Please design the cover that hides the joint between a fan's pole and its base. Heights are from the floor.

Two bars cross at right angles on the pole's axis. Each is 19 mm wide, with its top at 40 mm. On them lies a round flange of 69 mm diameter, its top at 42.5 mm. Four screw ends stand up through it to 45.2 mm, on a radius of 26 mm. The pole, 38 mm in diameter, rises from the middle with a weld round its foot.

The cover comes down over the pole from above, before anything is fitted to the pole's top. It carries no load beyond its own weight and a knock from a vacuum cleaner. It should hide the flange from the side as well as from above, and must not hold the feet off the floor. Yearly need: 200,000.

A thin bell over the pole does the job, and at this volume I mould it in PP in a two-plate tool. It is 85 mm across at the bottom and steps in to 62 mm near the top, following the flange and then the pole. Walls are about 1.8 mm and lean inward, so the cover leaves the core without slides.

Four notches straddle the bars. They are 20.4 mm wide at the mouth and narrow slightly upward. Their roofs are at 40 mm, so the cover simply rests on the bars and needs no fixing. Its lower edge stops 1 mm above the floor and never carries the fan.

The step's underside is at about 48 mm, which clears the flange. The screw ends, at 45.2 mm, lie further in, under a roof at about 55 mm. The top hole is 38.8 mm, leaving 0.4 mm all round the pole. The top is at 57.5 mm, and outer corners are rounded.

CAD program (CadQuery, mm):

```python
"""Base cover."""

import cadquery as cq

DRAFT = 0.6
BAR_TOP = 40


def outline(*corners):
    """A face through corners (u, v), or (u, v, radius) where they are rounded."""
    points = [c[:2] for c in corners]
    face = cq.Sketch().polygon(points + points[:1])
    for u, v, radius in (c for c in corners if len(c) == 3):
        face = face.vertices(cq.selectors.NearestToPointSelector((u, v, 0))).fillet(radius).reset()
    return face


def turned(*corners):
    """The outline (radius, z) revolved about Z."""
    return cq.Workplane("XZ").placeSketch(outline(*corners)).revolve(360, (0, 0, 0), (0, 1, 0))


def cover_notches():
    notch = cq.Workplane("XY").rect(20.4, 90).extrude(BAR_TOP, taper=DRAFT)
    return notch.union(notch.rotate((0, 0, 0), (0, 0, 1), 90))


cover = turned((42.5, 1), (40, 49, 4.5), (31.5, 50, 1), (31, 57, 3.5), (19.4, 57.5), (19.4, 55.7),
               (29.2, 55.3, 1.8), (29.7, 48.3, 2.5), (38.3, 47.3, 2.8), (40.7, 1))
cover = cover.cut(cover_notches())

result = cover
```
